This part covers a splice tray and also serves as a tool holder, two to each closure, or 8,000 a year. Distances are from the tray's hinge axis. The tray's rounded outline runs from 5 to 158 mm and is 173 mm wide; its rim is 5.2 mm high. At the hinge the rim steps back to 9.5 mm over the middle 40 mm, to clear the next tray's hinge seat. Under the rim are notches 9 mm wide and 1.3 mm high, on the centre line at 9.5 and 158 mm. Two 5 mm holes lie at ±13.5 mm, 52.5 mm out, and the same lid also sits in a basket on sockets so placed. On top it holds a wedge, 6.15 mm thick at its hole, and a 3 mm thick fibre pick, each with a 5.2 mm square hole. The wedge has two prongs, 6.2 x 2 mm and 20 mm long, 54 mm apart, starting 64 mm from its hole; they must not snag fibres. Tools and lid come off by hand.

One moulding does both jobs, so a single ABS tool serves the tray and the basket. The plate is 1.5 mm thick and follows the tray's outline, stepping back at the hinge. Two short pegs enter the tray's holes or the basket's sockets and locate it.

A clip at each end reaches under the rim with a 0.55 mm barb. So short a clip would be too stiff to bend by itself, so it hangs from a bar 1.5 mm square beside a 20 mm slot, and the bar twists.

Each tool sits on a split stud. Its barbs have a small ramp, so the tool lets go when pulled. Two sleeves 6.5 mm high cover the wedge's prongs, and low ribs support the pick. The mould is a straight pull: posts from below form the stud barbs and the sleeves, and blades from above form the clips.

CAD program (CadQuery, mm):

```python
"""Tray lid. As it hangs in the basket, hinge side up."""

import cadquery as cq

draft = 0.6  # on most moulded walls
slot_x = 27
slot_size = (6.4, 2.2)
tray_l = 158
tray_h = 5.2
island_x, island_y, island_hole_y = 13.5, 39, 13.5
entry_x, entry_y, recess_x, recess_y, recess_wall = 36, 2.6, 20, 10.1, 1.2  # the wall at the hinge steps back to clear the next seat
catch_w, catch_h, catch_barb = 8, 1.3, 0.55  # the lid's clips
catches = ((tray_l, 0), (recess_y - recess_wall / 2, 180))  # face of the rim, turn
lid_t = 1.5
stud_h = 6.2
stud_leg = 1.1
stud_ramp = 0.4
wedge_on_lid = cq.Location((-36, -106, 0), (0, 0, 1), 8)
pick_on_lid = cq.Location((37, -49, 0), (0, 0, 1), 7)
wedge_ends = ((-17, 36, 4.5), (64, 64, 12))  # y, width, height
tongue_l = 20
sleeve_h, sleeve_wall = 6.5, 1.5
pick_t = 3
strap_w = 25


def stud(height, leg, ramp):
    """A split snap stud with barbs of 0.4, for a square hole. With a ramp under its barbs it lets go when pulled, without one when pinched."""
    legs = (
        cq.Workplane("XZ")
        .polyline([(2.35 - leg, 0), (2.35, 0), (2.5, height), (3, height + ramp), (3, height + ramp + 0.4), (2.45, height + 2.2), (2.5 - leg, height + 2.2)])
        .close()
        .extrude(3, both=True)
        .mirror("YZ", union=True)
    )
    return legs.intersect(cq.Workplane("XY").rect(8, 5).extrude(height + 3, taper=draft))


def stud_windows(place, height):
    """The shut-off windows through which the mould reaches the barbs' undersides."""
    return cq.Workplane(cq.Plane(place)).pushPoints([(3, 0), (-3, 0)]).rect(2, 6).extrude(height, taper=draft)


def tray_plan():
    corners = ((80, 5, 38), (89, 75, 150), (66, tray_l, 48))  # x, y, radius
    points = [(x, y) for x, y, _ in corners] + [(-x, y) for x, y, _ in corners[::-1]]
    plan = cq.Sketch().polygon(points + points[:1])
    for (_, _, r), selector in zip(corners, ("<Y", "<X or >X", ">Y")):
        plan = plan.reset().vertices(selector).fillet(r)
    return plan


def recess_plan():
    points = [(entry_x, entry_y), (recess_x, recess_y), (-recess_x, recess_y), (-entry_x, entry_y)]
    return cq.Sketch().polygon(points + points[:1]).reset().vertices(">Y").fillet(12)


lid_pegs = [(x, -island_y - island_hole_y) for x in (island_x, -island_x)]
catch_places = [cq.Location((0, -y, 0), (0, 0, 1), turn + 180) for y, turn in catches]


def lid_clip():
    """It hangs from a bar that twists, and catches in a notch under the tray's rim."""
    barb_z = catch_h - tray_h - 0.05
    return (
        cq.Workplane("YZ")
        .polyline([(0.1, 0), (0.05, barb_z), (-catch_barb, barb_z), (-catch_barb, barb_z - 0.3), (0.4, 0.1 - tray_h), (1.3, 0.1 - tray_h), (1.4, 0)])
        .close()
        .extrude(catch_w / 2, both=True)
    )


def pad_plan(inset=0):
    y, w, _ = wedge_ends[0]
    return (
        cq.Sketch()
        .push([(0, y - 0.3 - 23 / 2)])
        .rect(w - 2 * inset, 23 - 2 * inset)
        .reset()
        .vertices("<Y")
        .fillet(12 - inset)
    )


lid = (
    cq.Workplane("XY")
    .placeSketch(tray_plan())
    .extrude(lid_t)
    .cut(cq.Workplane("XY").placeSketch(recess_plan()).extrude(lid_t))
    .rotate((0, 0, 0), (0, 0, 1), 180)
)
for place in catch_places:
    strap = cq.Workplane(cq.Plane(place)).rect(strap_w - 1, 3.2).extrude(lid_t)
    slot = cq.Workplane(cq.Plane(place)).center(0, -0.65).rect(strap_w - 5, 1.5).extrude(lid_t)
    lid = lid.union(strap).cut(slot)

for place in (wedge_on_lid, pick_on_lid):
    lid = lid.cut(stud_windows(place, lid_t + stud_h + stud_ramp))
    lid = lid.union(stud(lid_t + stud_h, stud_leg, stud_ramp).val().moved(place))

# the wedge's pad, and the sleeves that cover its tongues
wedge_plane = cq.Plane(wedge_on_lid)
tongue_y = wedge_ends[1][0]
pad = cq.Workplane(wedge_plane).placeSketch(pad_plan()).extrude(sleeve_h, taper=draft)
sleeves = (
    cq.Workplane(wedge_plane)
    .pushPoints([(x, tongue_y + 1.3 + (tongue_l + 0.4) / 2) for x in (slot_x, -slot_x)])
    .rect(slot_size[0] + 0.4 + 2 * sleeve_wall, tongue_l + 0.4)
    .extrude(sleeve_h, taper=draft)
)

# rests under the pick
rests = (
    cq.Workplane(cq.Plane(pick_on_lid))
    .pushPoints([(0, 10), (0, -10), (0, -70)])
    .rect(7, 1.4)
    .extrude(lid_t + stud_h - pick_t - 0.05, taper=draft)
)
lid = lid.union(pad).union(sleeves).union(rests)

# hollows under the wedge's pad, and in the sleeves
pad_hollow = cq.Workplane(wedge_plane).placeSketch(pad_plan(sleeve_wall)).extrude(sleeve_h - sleeve_wall, taper=draft)
sleeve_hollows = (
    cq.Workplane(wedge_plane)
    .pushPoints([(x, tongue_y + 0.1 + (tongue_l + 0.2) / 2) for x in (slot_x, -slot_x)])
    .rect(slot_size[0] + 0.4, tongue_l + 0.2)
    .extrude(sleeve_h - sleeve_wall, taper=draft)
)
pad_holes = (
    cq.Workplane(wedge_plane)
    .workplane(offset=4.5)
    .pushPoints([(0, -24), (0, -33)])
    .circle(1.75)
    .extrude(3)
)
lid = lid.cut(pad_hollow).cut(sleeve_hollows).cut(pad_holes)

for place in catch_places:
    lid = lid.union(lid_clip().val().moved(place))

# they locate it in the tray's holes or the basket's sockets
peg = cq.Workplane("XZ").polyline([(1.2, -3), (2.3, -3), (2.4, 0), (1.1, 0)]).close().revolve()
for x, y in lid_pegs:
    lid = lid.union(peg.translate((x, y, 0)))

result = lid
```
